Near the end of a robot's hollow forearm is a side opening, 108 × 28 mm, on a land about 40 mm wide and 140 mm long. Four M4 threads lie at 126 × 24 mm about its centre. Through the part that closes it, two motor leads of 6 and 8 mm go on to the wrist, with their plugs on, which are 18 mm square. It also carries the customer's gripper connections: an M16 bulkhead union for air (24 mm hexagon outside, 19 mm nut inside) and an M12 panel socket (20 mm and 15 mm). Dust and splashes must stay out (IP54), with a 2 mm gasket underneath. Hoses and plugs are changed often by hand. Build rate is 300 a year.

Three things share a narrow strip, so they stand in a row along its middle. The motor leads get a 28 × 22 mm window for a split grommet, 37 mm from the centre towards one end, since their plugs would not pass a fitted hole. One row of leads needs a grommet only 17 mm wide, but that window would be 1 mm too narrow for the 18 mm plugs. At 22 mm they have 2 mm to spare on each side, and the window still lies within the 28 mm opening. The 6 mm lead goes through first; the other plug then passes beside it, as 18 + 6 = 24 mm of the 28 mm length. The grommet's designer is asked for one that fits a 28 × 22 mm window and grips the same two leads. The air union's 16.3 mm hole is 38 mm towards the other end, and the socket's 12.3 mm hole is 3 mm off centre on that side.

That puts 35 mm between the two fittings. Their hexagons keep over 9 mm apart, so each can be held with a spanner, and both inner nuts lie within the 28 mm opening.

The plate is 140 × 40 mm and covers the land. It is 3 mm steel, stiff enough for a hose to be pushed in by hand, and it suits the grommet's groove. Laser cutting makes all openings in one pass, and powder coat protects it.

CAD program (build123d, mm):

```python
"""Tip cover."""

from collections import namedtuple
from math import cos, pi, radians, sin, tan
from types import SimpleNamespace as Sizes
from build123d import *

SHOULDER_X, SHOULDER_Z = 205, 465
LOWER_ARM = 655
ELBOW_Z = SHOULDER_Z + LOWER_ARM
DRAFT = 1  # on walls that a pattern forms
CLEAR = {3: 3.4, 4: 4.5, 5: 5.5, 6: 6.6, 8: 9, 10: 11}
DRILL_POINT = 140
Sector = namedtuple("Sector", "radius width span corner")  # of a ring; its span lies between the centres of its corners
MOTOR_130 = Sizes(side=130, body=126, corner=166, flange=12, length=158, end_cap=10, cap=100, cap_length=49, pilot=110, pilot_length=5,
                  circle=145, screw=8, scallop=38, shaft=22, shaft_length=55, key=(6, 6, 36), end_screw=6, core=66, brake=(96, 34),
                  power=(113, 94, 30), signal=(81, 182, 32), fins=19)  # plugs: reach, place, size
MOTOR_80 = Sizes(side=80, body=80, corner=104, flange=8, length=150, end_cap=0, cap=62, cap_length=22, pilot=70, pilot_length=3,
                 circle=90, screw=6, scallop=25, shaft=19, shaft_length=35, key=(6, 6, 20), end_screw=5, core=40, brake=(60, 30),
                 power=(60, 84, 22), signal=(60, 161, 20), fins=0)
RING_PINS = 40
CARRIER_FAN = 28
LARGE = Sizes(motor=MOTOR_130, carrier=140, neck=126, race=148, pilot=160, outer=189, nose=12, flange_top=21, flange_foot=43, back=58,
              plate=26, disc=8, pin_circle=140, pin=6, throw=1.3, eye=32, journal=22, centre=28, module=1, teeth=21, wheel_teeth=63, face=10,
              case_circle=175, case_screw=(8, 35), carrier_circle=104, carrier_screw=(10, 30), dowel=(6, 16), dowel_radius=59.5, face_ring=78,
              wall=26, bore=70, adapter=12, motor_screw=40, hub=38, stem=17.5, seal=52, room=37)
SMALL = Sizes(motor=MOTOR_80, carrier=94, neck=86, race=103, pilot=113, outer=133, nose=10, flange_top=20, flange_foot=38, back=48,
              plate=21, disc=6, pin_circle=96, pin=4, throw=0.9, eye=20, journal=14, centre=20, module=0.8, teeth=18, wheel_teeth=48, face=8,
              case_circle=123, case_screw=(5, 30), carrier_circle=66, carrier_screw=(8, 25), dowel=(4, 16), dowel_radius=38, face_ring=50,
              wall=22, bore=48, adapter=10, motor_screw=30, hub=30, stem=12, seal=40, room=42)
for joint in (LARGE, SMALL):
    joint.crank_radius = joint.module * (joint.teeth + joint.wheel_teeth) / 2
    joint.ratio = RING_PINS * joint.wheel_teeth / joint.teeth
    joint.motor_face = joint.wall + joint.adapter
    joint.gears = joint.back + 3
    joint.pinion_end = joint.gears + joint.face
    joint.shaft_end = joint.motor_face - joint.motor.shaft_length
    joint.hub_top = joint.motor_face - joint.motor.pilot_length - 1
    joint.hub_end = joint.shaft_end - 4
LOAD_PLATE, LOAD_HOLE = Sector(SMALL.carrier_circle / 2, 13.8, 66, 6.9), 8.4  # steel under each three screw heads in the aluminium forearm
BOX_HALF = 134
BOX_FOOT = 12
BOX_TOP = 170
BOX_FRAME = 20
TABLE_WALL = 11
UPRIGHT_BACK = 109
UPRIGHT_TOP = 549
ARM_SEAT = 92
ROOT_FLAT = 86  # under the root, for the vises
SHEET = 3.04
Cover = namedtuple("Cover", "length width window screws columns layers")
ARM_COVER, HOOD_COVER, TIP_COVER = Cover(110, 72, (78, 44), (94, 56), 3, 2), Cover(96, 66, (70, 40), (82, 52), 5, 2), Cover(140, 40, (108, 28), (126, 24), 2, 1)
COLUMN = 12
LAYER = 13
LOOP_R = 132
CLAMP_X = 125
CLAMP_SCREWS = (48, 74)
TIP_GROMMET, TIP_PORTS = 37, (-38, -3)  # motor cables; air and gripper signals
TIP_GROMMET_WIDTH = 22  # lets the motor cables' plugs through, 18 square
LOOP_CLAMP = Sizes(width=71, foot=26, height=51, window=30, corner=6, radius=3, k=0.38, screws=(44, 16))
LINER = Sector(139, 70, 83, 5)
LINER_SCREWS = (168, 20)
LEAD_STAY = Cover(None, None, None, (14, 34), 1, 1)  # grips the elbow motor's leads, one to a grommet
MOTOR_WAYS, SHOULDER_WAYS = ARM_COVER._replace(columns=1), ARM_COVER._replace(columns=4)  # the shoulder motor's leads; the arm's harness with its earth wire
Stay = namedtuple("Stay", "start edges reach drop side ways")  # the strap's start and edges; the flange's outer face; the axis, under and beside the strap
STAY_CORNER, STAY_RIM, STAY_KNEES, ELBOW_REACH = 7, 9, (15, 50), 200  # the knees lie under the strap, where the shoulder's flange turns toward the axis
SHOULDER_ANGLE = Stay(-92, (-34, 22), 132, UPRIGHT_TOP - SHOULDER_Z, CLAMP_X - SHOULDER_X, SHOULDER_WAYS)
ELBOW_ANGLE = Stay(6, (-24, 24), ELBOW_REACH, ROOT_FLAT - ELBOW_REACH * sin(radians(DRAFT)), 0, ARM_COVER)
PLATE_SIZE = (2 * BOX_HALF - 6, BOX_TOP - BOX_FOOT)
SOCKET = Sizes(places=(-88, -36), flange=(43, 113), cutout=(35, 86), screws=(32, 103), height=28, depth=18, gasket=(1, 0.85))  # size 16 B, each lever on the side away from the other
Bulkhead = namedtuple("Bulkhead", "d bore ring hexagon nut")  # threads of 1 mm pitch
AIR_INLET, AIR_UNION, GRIPPER_SOCKET = (3, 46), Bulkhead(16, 8, 17, 24, 19), Bulkhead(12, 6, 13, 20, 15)
ALONG_Y = Vector(0, 1, 0)
ALONG_Z = Vector(0, 0, 1)


def polar(radius, angle):
    return radius * cos(radians(angle)), radius * sin(radians(angle))


def grid(length, width):
    return [(x * length / 2, y * width / 2) for x, y in ((1, 1), (-1, 1), (-1, -1), (1, -1))]


def turn(profile, plane=Plane.XY, mode=Mode.ADD):
    """Revolves corners (radius, height) about the plane's z axis."""
    with BuildSketch(Plane(plane.origin, plane.x_dir, -plane.y_dir)) as section:
        Polygon(*profile, align=None)
    revolve(section.sketch, Axis(plane.origin, plane.z_dir), mode=mode)


def drill(*patterns):
    for holes in patterns:
        radius = holes.d / 2
        wide, deep = holes.head or (holes.tap, holes.tap_depth)
        profile = [(0, 0), *([(wide / 2, 0), (wide / 2, deep)] if wide else [])]
        if holes.sink:
            profile += [(holes.sink / 2, 0), (radius, holes.sink / 2 - radius), (radius, holes.depth)]
        elif deep < holes.depth:
            profile += [(radius, deep), (radius, holes.depth)]
        profile.append((0, holes.depth + (0 if holes.through else radius / tan(radians(DRILL_POINT / 2)))))
        with BuildPart(mode=Mode.PRIVATE) as cutter:
            turn(profile)
        add([Plane(point, z_dir=holes.along).location * cutter.part for point in holes.points], mode=Mode.SUBTRACT)


def disc(radius, centre=(0, 0)):
    with BuildSketch() as sketch:
        with Locations(centre):
            Circle(radius)
    return sketch.sketch


def slab(length, width, corner=0, centre=(0, 0), angle=0):
    with BuildSketch() as sketch:
        with Locations(centre):
            RectangleRounded(length, width, corner, rotation=angle) if corner else Rectangle(length, width, rotation=angle)
    return sketch.sketch


def outline(*runs, corner=0):
    """A face from points and three-point arcs, joined by straight lines."""
    runs = [run if isinstance(run[0], tuple) else (run,) for run in runs]
    with BuildSketch() as sketch:
        with BuildLine():
            for run, following in zip(runs, runs[1:] + runs[:1]):
                if len(run) == 3:
                    ThreePointArc(*run)
                if run[-1] != following[0]:
                    Line(run[-1], following[0])
        make_face()
        if corner:
            fillet(sketch.vertices(), corner)
    return sketch.sketch


def sector_arcs(sector, grow=0):
    """Its three-point arcs, counter-clockwise round it; it lies about the x axis."""
    half, end = sector.width / 2 - sector.corner, sector.span / 2
    inner, outer = sector.radius - half, sector.radius + half
    edge = lambda radius, angle, way: tuple(round(a + b, 6) for a, b in zip(polar(radius, angle), polar(sector.corner + grow, angle + way)))
    corner = lambda radius, angle, way: tuple(edge(radius, angle, way + turned) for turned in (0, 45, 90))
    return [tuple(edge(outer, angle, 0) for angle in (-end, 0, end)), corner(outer, end, 0), corner(inner, end, 90),
            tuple(edge(inner, angle, 180) for angle in (end, 0, -end)), corner(inner, -end, 180), corner(outer, -end, 270)]


ELBOW_MOTOR = Plane((SHOULDER_X, SMALL.flange_foot - ARM_SEAT, ELBOW_Z), ALONG_Z, ALONG_Y)
PLATE_SCREWS = [(x * (PLATE_SIZE[0] - BOX_FRAME) / 6, y * (PLATE_SIZE[1] - BOX_FRAME) / 2) for x in (-3, -1, 1, 3) for y in (-1, 0, 1) if y or abs(x) == 3]
BOX_OPENING = (PLATE_SIZE[0] - 2 * BOX_FRAME, PLATE_SIZE[1] - 2 * BOX_FRAME)
CLAMP_SPOTS = [(way * LOOP_CLAMP.screws[0] / 2, -LOOP_CLAMP.screws[1]) for way in (-1, 1)]
LINER_SPOTS = [polar(LINER_SCREWS[0], way * LINER_SCREWS[1]) for way in (-1, 1)]
Flat = namedtuple("Flat", "outline windows holes")
Corners = namedtuple("Corners", "points radius")  # counter-clockwise


def grommet_size(cover):
    return cover.columns * COLUMN + 4, cover.layers * LAYER + 4


def cover_flat(cover, centre=0, ports=(), width=0):
    """Its window fits the grommet's rows of cables, or has the width that is given."""
    length, rows = grommet_size(cover)
    return Flat((cover.length, cover.width, 7, (0, 0)), [(length, width or rows, 6, (centre, 0))], [(CLEAR[4], p) for p in grid(*cover.screws)] + [(port.d + 0.3, (x, 0)) for port, x in ports])


def gasket_flat(cover):
    return Flat((cover.length, cover.width, 7, (0, 0)), [(*cover.window, 8, (0, 0))], [(CLEAR[4], p) for p in grid(*cover.screws)])


def unfolded(height):
    """Where a height of an angle's upright lies in its flat, from the bend's outer corner."""
    return height - 2 * (LOOP_CLAMP.radius + SHEET) + pi / 2 * (LOOP_CLAMP.radius + LOOP_CLAMP.k * SHEET)


def stay_flat(stay, windows, screws):
    """The strap with its windows and screws, and the flange that reaches the axis."""
    (near, far), (length, width) = stay.edges, grommet_size(stay.ways)
    along = lambda drop: stay.reach + unfolded(SHEET + drop)
    top, end = (along(stay.drop + way * (length / 2 + STAY_RIM)) for way in (-1, 1))
    left, right = (stay.side + way * (width / 2 + STAY_RIM) for way in (-1, 1))
    flange = [(along(STAY_KNEES[0]), near), (top, left), (end, left), (end, right), (along(STAY_KNEES[1]), far)] if stay.side else [(end, near), (end, far)]
    return Flat(Corners([(stay.start, near), *flange, (stay.start, far)], STAY_CORNER), [*windows, (length, width, 6, (along(stay.drop), stay.side))], [(CLEAR[5], p) for p in screws])


LEAD_PLACES = [ELBOW_MOTOR.origin.Y + SMALL.motor_face + place for _, place, _ in (MOTOR_80.power, MOTOR_80.signal)]
SOCKET_SCREWS = [(x + u, v) for x in SOCKET.places for u, v in grid(*SOCKET.screws)]
FLATS = {
    "arm_cover": cover_flat(ARM_COVER), "hood_cover": cover_flat(HOOD_COVER), "tip_cover": cover_flat(TIP_COVER, TIP_GROMMET, zip((AIR_UNION, GRIPPER_SOCKET), TIP_PORTS), TIP_GROMMET_WIDTH),
    "arm_gasket": gasket_flat(ARM_COVER), "hood_gasket": gasket_flat(HOOD_COVER), "tip_gasket": gasket_flat(TIP_COVER),
    "cable_stay": stay_flat(SHOULDER_ANGLE, [(*grommet_size(MOTOR_WAYS), 6, (2 * COLUMN, 0))], [(y - LOOP_R, CLAMP_X - UPRIGHT_BACK - TABLE_WALL / 2) for y in CLAMP_SCREWS]),
    "connector_plate": Flat((*PLATE_SIZE, 6, (0, 0)), [(*SOCKET.cutout, 2, (x, 0)) for x in SOCKET.places],
                            [(CLEAR[5], p) for p in PLATE_SCREWS] + [(CLEAR[4], p) for p in SOCKET_SCREWS] + [(AIR_UNION.d + 0.3, AIR_INLET)]),
    "elbow_stay": stay_flat(ELBOW_ANGLE, [(*grommet_size(LEAD_STAY), 6, (x, 0)) for x in LEAD_PLACES], [(x, 0) for x in LEAD_STAY.screws]),
    "loop_clamp": Flat((LOOP_CLAMP.width, LOOP_CLAMP.foot + unfolded(LOOP_CLAMP.height), LOOP_CLAMP.corner, (0, (unfolded(LOOP_CLAMP.height) - LOOP_CLAMP.foot) / 2)),
                       [(*grommet_size(HOOD_COVER), 6, (0, unfolded(LOOP_CLAMP.window)))], [(CLEAR[5], p) for p in CLAMP_SPOTS]),
    "slide_liner": Flat(LINER, [], [(CLEAR[4], p) for p in LINER_SPOTS]),
    "load_plate": Flat(LOAD_PLATE, [], [(LOAD_HOLE, polar(LOAD_PLATE.radius, CARRIER_FAN * n)) for n in (-1, 0, 1)]),
    "box_gasket": Flat((*PLATE_SIZE, 6, (0, 0)), [(*BOX_OPENING, 8, (0, 0))], [(CLEAR[5], p) for p in PLATE_SCREWS])}


def flat(name, thickness, *drilling):
    sizes = FLATS[name]
    with BuildSketch() as blank:
        if isinstance(sizes.outline, Corners):
            add(outline(*sizes.outline.points, corner=sizes.outline.radius))
        else:
            add(outline(*sector_arcs(sizes.outline)) if isinstance(sizes.outline, Sector) else slab(*sizes.outline))
        add([*(slab(*window) for window in sizes.windows), *(disc(d / 2, centre) for d, centre in sizes.holes)], mode=Mode.SUBTRACT)
    with BuildPart() as plate:
        extrude(blank.sketch, thickness)
        drill(*drilling)
    return plate.part


result = flat('tip_cover', SHEET)
```
